- Carries the push of a powered hip lever down to a cuff on the front of the left thigh. One per exoskeleton, 300 a year.
- Datum: the hip axis at the lever's outer face; distances go down, forward and inward.
- Top: screwed on a hinge leaf 28 mm wide, whose pin lies 52 mm down and 6 mm inward. The leaf's seat is 4 mm inward, and its four M3 holes lie 13 and 25 mm below the pin, 9 mm ahead of the axis and 9 mm behind it. Lever and strut are flush outside, and the lever is 35 mm wide.
- The strut's top end must meet the lever's outer face when the leg has swung 95° outward.
- Bottom: a cuff block 28 mm wide and 40 mm high, centred 248 mm down and 82 mm inward. Its front face is 88 mm forward and has two M3 holes, 12.5 mm above and below its centre.
- The thigh band has a 76 mm outer radius, centred 82 mm inward and 1 mm behind the axis. A buckle on its outer front, 223 to 273 mm down, must stay free.
- Load: 60.5 N at the cuff, forward and back at each step.
- Sweat, knocks, daily cleaning.

One strip can run from side to front if it is cut flat and rolled once. It is 4 mm sheet, which fills the depth between leaf and lever face.

The side leg is 35 mm wide like the lever. It starts 6 × tan 47.5° = 6.5 mm below the pin, so its end lands on the lever's face at 95°.

It then slopes down at 22° as it goes forward, about 30 mm wide, and passes above the buckle. A quarter turn of 58 mm inside radius brings it to the block's front face. The end is 28 mm wide and stops 276 mm down.

The worst bending is flatwise at the side, where the push acts 80 mm away: 60.5 × 80 / (30 × 4² / 6) = 60 MPa. 7075-T6 allows about 159 MPa for many reversals. Rolling stretches it by only 4 / 120 = 3.3%, so it can be formed hard.

Four countersunk M3 screws hold the leaf and two the block, with their heads flush.

The part in build123d (millimetres):

```python
"""Left strut. From the hip axis at the lever's outer face, x runs forward, y up and z inward."""

import functools
from math import acos, copysign, cos, degrees, pi, radians, sin, tan
from build123d import *

HIP_FACE = 164  # from the middle to the body side of a hip housing, at the narrowest setting
ABDUCTION = 95
LEVER_Z, LEVER_T = 3, 5
STRUT_W, STRUT_T = 35, 4
HINGE_R = 52
LUG_R = 6
HINGE_STOP = LUG_R * tan(radians(ABDUCTION / 2))  # from the pin to the strut's end, which comes to lie on the lever's face
LEAF_SCREWS = [(x, -y) for x in (-9, 9) for y in (13, 25)]
STRUT_FLAT, STRUT_ROLL_R, STRUT_END_W, STRUT_END = 30, 58, 28, 276
STRUT_SLOPE, STRUT_SWEEP_R, STRUT_KNEES = 22, 85, (134.5, 153)
STRUT_FACE = LEVER_Z + LEVER_T
THIGH_Y = 90
CUFF_DROP = 248
STRUT_END_S = STRUT_FLAT + pi / 2 * (STRUT_ROLL_R + STRUT_T / 2) + HIP_FACE + STRUT_FACE - STRUT_ROLL_R - STRUT_T - THIGH_Y
BLOCK_SCREW_Y = 12.5
CLEAR_M3, SUNK_D = 3.4, 6.8  # for ISO 10642 M3
STANDING = (Align.CENTER, Align.CENTER, Align.MIN)


def joined(arcs):
    """A face bounded by arcs (start, middle, end) and the straight lines between them."""
    edges = []
    for (a, middle, b), following in zip(arcs, arcs[1:] + arcs[:1]):
        if middle:
            edges.append(Edge.make_three_point_arc(a, middle, b))
        edges.append(Edge.make_line(b, following[0]))
    face = Face(Wire(edges))
    return face if face.normal_at().Z > 0 else -face


def rounded(corners):
    """A polygon whose corners (x, y, radius) are rounded."""
    arcs = []
    for before, (x, y, r), after in zip(corners[-1:] + corners, corners, corners[1:] + corners[:1]):
        at = Vector(x, y)
        back, on = (Vector(*before[:2]) - at).normalized(), (Vector(*after[:2]) - at).normalized()
        half = acos(back.dot(on)) / 2
        arcs.append((at + back * (r / tan(half)), at + (back + on).normalized() * (r / sin(half) - r) if r else None, at + on * (r / tan(half))))
    return joined(arcs)


def rods(spots, d, z0, z1, mode=Mode.ADD):
    with Locations(*[(x, y, min(z0, z1)) for x, y in spots]):
        Cylinder(d / 2, abs(z1 - z0), align=STANDING, mode=mode)


def holes(spots, d, z0, z1):
    rods(spots, d, z0, z1, Mode.SUBTRACT)


def cones(spots, d0, z0, d1, z1, mode=Mode.ADD):
    (z0, d0), (z1, d1) = sorted([(z0, d0), (z1, d1)])
    with Locations(*[(x, y, z0) for x, y in spots]):
        Cone(d0 / 2, d1 / 2, z1 - z0, align=STANDING, mode=mode)


def countersinks(spots, face, far):
    holes(spots, CLEAR_M3, face, far)
    cones(spots, SUNK_D, face, CLEAR_M3, face + copysign((SUNK_D - CLEAR_M3) / 2, far - face), Mode.SUBTRACT)


def along(bends, t, s):
    """The place of the blank's line s after bending; bends: (start, end, degrees) on the middle of the thickness."""
    way, x, z, a, done = copysign(1, s), 0, t / 2, 0, 0
    for start, end, angle in sorted((*sorted((way * b[0], way * b[1])), b[2]) for b in bends if way * (b[0] + b[1]) > 0):
        if abs(s) > start:
            r, more = (end - start) / radians(angle), radians(angle) * (min(abs(s), end) - start) / (end - start)
            x, z = x + (start - done) * cos(a) + r * (sin(a + more) - sin(a)), z + (start - done) * sin(a) + r * (cos(a) - cos(a + more))
            a, done = a + more, min(abs(s), end)
    x, z = x + (abs(s) - done) * cos(a), z + (abs(s) - done) * sin(a)
    return Pos(way * x, 0, z) * Rot(0, -way * degrees(a), 0) * Pos(0, 0, -t / 2)


def roll_up(blank, bends, t):
    """Adds the blank as it is after bending: flats are extruded, bends lofted through radial sections."""
    box = blank.bounding_box()
    spans = lambda s: sorted(sorted(v.Y for v in e.vertices()) for e in blank.intersect(Edge.make_line((s, -500), (s, 500))).edges())
    stations = sorted({box.min.X, box.max.X, *(s for b in bends for s in b[:2] if box.min.X < s < box.max.X)})
    lengths = []
    for s0, s1 in zip(stations, stations[1:]):
        if any(b[0] < (s0 + s1) / 2 < b[1] for b in bends):
            cuts = [(s, spans(s)) for s in (s0 + (s1 - s0) * k / 12 for k in range(13))]
            for k in range(len(cuts[0][1])):
                lengths.append(Solid.make_loft([along(bends, t, s) * Wire.make_polygon([(0, y[k][0], 0), (0, y[k][1], 0), (0, y[k][1], t), (0, y[k][0], t)]) for s, y in cuts]))
        else:
            place = along(bends, t, (s0 + s1) / 2) * Pos(-(s0 + s1) / 2, 0, 0)
            lengths += [place * Solid.extrude(f, (0, 0, t)) for f in blank.intersect(Pos((s0 + s1) / 2, 0) * Face.make_rect(s1 - s0, 1000)).faces()]
    add(lengths)


STRUT_BENDS = [(STRUT_FLAT, STRUT_FLAT + pi / 2 * (STRUT_ROLL_R + STRUT_T / 2), 90)]
STRUT_TOP_SCREWS = [(x, y - HINGE_R) for x, y in LEAF_SCREWS]
STRUT_END_SCREWS = [(0, way * BLOCK_SCREW_Y - CUFF_DROP) for way in (1, -1)]


def strut_blank():
    half, top, slope = STRUT_W / 2, -HINGE_R - HINGE_STOP, tan(radians(STRUT_SLOPE))
    near, far = STRUT_END_S - STRUT_END_W / 2, STRUT_END_S + STRUT_END_W / 2
    return rounded([
        (-half, top, 0.5), (-half, -STRUT_KNEES[1], STRUT_SWEEP_R), (near, -STRUT_KNEES[1] - slope * (near + half), 15), (near, -STRUT_END, 7),
        (far, -STRUT_END, 7), (far, -STRUT_KNEES[0] - slope * (far - half), 35), (half, -STRUT_KNEES[0], STRUT_SWEEP_R), (half, top, 0.5),
    ])


@functools.cache
def make_left_strut():
    with BuildPart() as part:
        roll_up(strut_blank(), STRUT_BENDS, STRUT_T)
        countersinks(STRUT_TOP_SCREWS, 0, STRUT_T)
        with Locations(along(STRUT_BENDS, STRUT_T, STRUT_END_S)):
            countersinks(STRUT_END_SCREWS, 0, STRUT_T)
    return part.part


result = make_left_strut()
```
